- Base of a motor's optical encoder: holds the spindle's bearings, the detector board and a dust ring with the main board.
- Datum: tops of three posts on the motor, on its axis; heights count rearward.
- Posts: M3 threads on a 75 circle at 20°, 160° and 270°, with a 68 mm register bored 2 deep. The encoder must turn ±5° for phasing.
- Two 686 bearings (6 x 13 x 5), 1.5 apart, glued in; the rear one ends at 6.5. A coupling ends at -6.
- The disc's hub, 18 across, turns at 8 and above.
- Detector board: underside at 6.5, M2 screws at 11 to each side, 24 below the axis.
- Dust ring: 65 bore, standing at 4; four M2.5 screws on a 56 circle at 45°.
- Up to 3,000 rpm, warm, dry.
- 6,000 a year.

Ears, hub and stand-offs in one small body suit a die casting in A380, with cuts only where position counts.

The bearing seat, 13.02 mm, is cut in one set-up with the 67.96 mm pilot, so the spindle runs true to the motor. The seat is 11.5 mm long, exactly two bearings and their gap, and ends at an 11.4 mm lip that stops the outer ring. The 0.02 mm of play is for glue.

Three ears, 4 mm thick, have curved slots 3.4 mm wide that give the ±5°. The pilot stays in its register while the housing turns. The posts' uneven angles carry over, so it fits only one way.

The floor is also 4 mm thick. Two stand-offs rise 1.5 mm from it and are milled to one height, since they set the detector's distance from the disc. The lip ends 0.5 mm short of the turning hub. A low step centres the dust ring.

CAD program (CadQuery, mm):

```python
"""Encoder housing; its origin is on its rear face, 5 behind the posts' tops, and z points to the rear. Stations (encoder_at, disc_at and the like) count from the motor's mounting face."""

import math
import cadquery as cq

diagonals = (4, 45)  # count, and angle of the first
stock = 0.5
draft = 2
m3_hole = 3.4
spigot_play = 0.04
post_circle = 75
post_angles = (20, 160, 270)  # uneven, so that it fits one way only
encoder_at = 240  # the housing's rear face
housing_d, housing_t, housing_rim, housing_hub_d, housing_hub_h = 68, 4, 3, 20, 10
ear_t, ear_w, ear_swing, land_h = 4, 9, 5, 1  # slots let the housing turn so many degrees each way, 20 electrical
encoder_bearing = (6, 13, 5)  # 686, back to back
spacer_len = 1.5
encoder_seats = [encoder_at - housing_hub_h + k * (encoder_bearing[2] + spacer_len) for k in (1, 0)]
encoder_lip_at, encoder_lip_d, encoder_lip_t = encoder_seats[0] + encoder_bearing[2], 11.4, 1
glue_gap = 0.02
hub_bore = encoder_bearing[1] + glue_gap
disc_at = 244.5
dust_wall = 1.5
board_circle = 56
detector_t = 1
sensor_h = 1.5
light_gap = 0.5
detector_at = disc_at - light_gap - sensor_h - detector_t
detector_screws, standoff_d = [(-11, -24), (11, -24)], 6  # outside the disc, on two milled stand-offs


def slope(depth, angle=draft):
    return depth * math.tan(math.radians(angle))


def turned(points, angle=360, axis_x=0):
    """A solid turned about an upright axis from a closed outline of (radius, z)."""
    return cq.Workplane("XZ", origin=(axis_x, 0, 0)).polyline(points).close().revolve(angle, (0, 0, 0), (0, 1, 0))


def room(contour, to_r=0):
    """The space between a turned contour of (radius, z) and another radius."""
    return turned([(to_r, contour[0][1]), *contour, (to_r, contour[-1][1])])


lip_z, hub_top, standoff_h = encoder_lip_at - encoder_at, encoder_lip_at + encoder_lip_t - encoder_at, detector_at - encoder_at
hub_seat = [(hub_bore / 2 + 0.3, -housing_hub_h), (hub_bore / 2, 0.3 - housing_hub_h), (hub_bore / 2, lip_z), (encoder_lip_d / 2, lip_z), (encoder_lip_d / 2, hub_top)]
ears_at, dust_bore = -land_h - ear_t, housing_d - 2 * dust_wall
housing_pilot = [((housing_d - spigot_play) / 2, ears_at), ((housing_d - spigot_play) / 2, ears_at - 1)]


def ear_slots(width, z_from, z_to, angle=0):
    """Curved slots about the posts, width across at z_from and narrowing toward z_to."""
    mid_r = post_circle / 2
    w_from, w_to = width / 2, width / 2 - slope(abs(z_to - z_from), angle)
    middle = turned([(mid_r - w_from, z_from), (mid_r + w_from, z_from), (mid_r + w_to, z_to), (mid_r - w_to, z_to)], 2 * ear_swing)
    end = turned([(0, z_from), (w_from, z_from), (w_to, z_to), (0, z_to)], 180, mid_r)
    slot = (
        middle.union(end.rotate((0, 0, 0), (0, 0, 1), 2 * ear_swing))
        .union(end.rotate((mid_r, 0, 0), (mid_r, 0, 1), 180))
    )
    slots = [slot.val().rotate(cq.Vector(0, 0, 0), cq.Vector(0, 0, 1), a - ear_swing) for a in post_angles]
    return cq.Workplane(obj=cq.Compound.makeCompound(slots))


r, rim_end = housing_d / 2 + stock, ears_at - 1
hub_rear_r, hub_front_r = housing_hub_d / 2 - 0.5, housing_hub_d / 2 + 0.5

body = (
    turned([(0, hub_top), (housing_hub_d / 2 - 1, hub_top), (hub_rear_r, 0), (dust_bore / 2 - 0.2, 0), (dust_bore / 2 - 0.1, -land_h), (r, -land_h), (r - 0.25, rim_end),
            (r - housing_rim, rim_end), (r - housing_rim - 0.3, -housing_t), (hub_front_r, -housing_t), (housing_hub_d / 2, -housing_hub_h), (0, -housing_hub_h)])
    .edges("%CIRCLE").filter(lambda e: abs(e.radius() - hub_rear_r) < 1e-3).fillet(0.8)
    .edges("%CIRCLE").filter(lambda e: abs(e.radius() - hub_front_r) < 1e-3).fillet(1.5)
)
ears = ear_slots(ear_w, -land_h, ears_at - stock, draft)
standoffs = cq.Workplane("XY").pushPoints(detector_screws).circle(standoff_d / 2).extrude(standoff_h, taper=5)

result = (
    body.union(ears)
    .union(standoffs)
    .cut(room(housing_pilot, post_circle))
    .cut(room(hub_seat))
    .cut(ear_slots(m3_hole, 0, -housing_hub_h))
    .copyWorkplane(cq.Workplane("XY", origin=(0, 0, hub_top)))
    .polarArray(board_circle / 2, diagonals[1], 360, diagonals[0])
    .hole(2.5)
    .pushPoints(detector_screws)
    .hole(2)
)
```
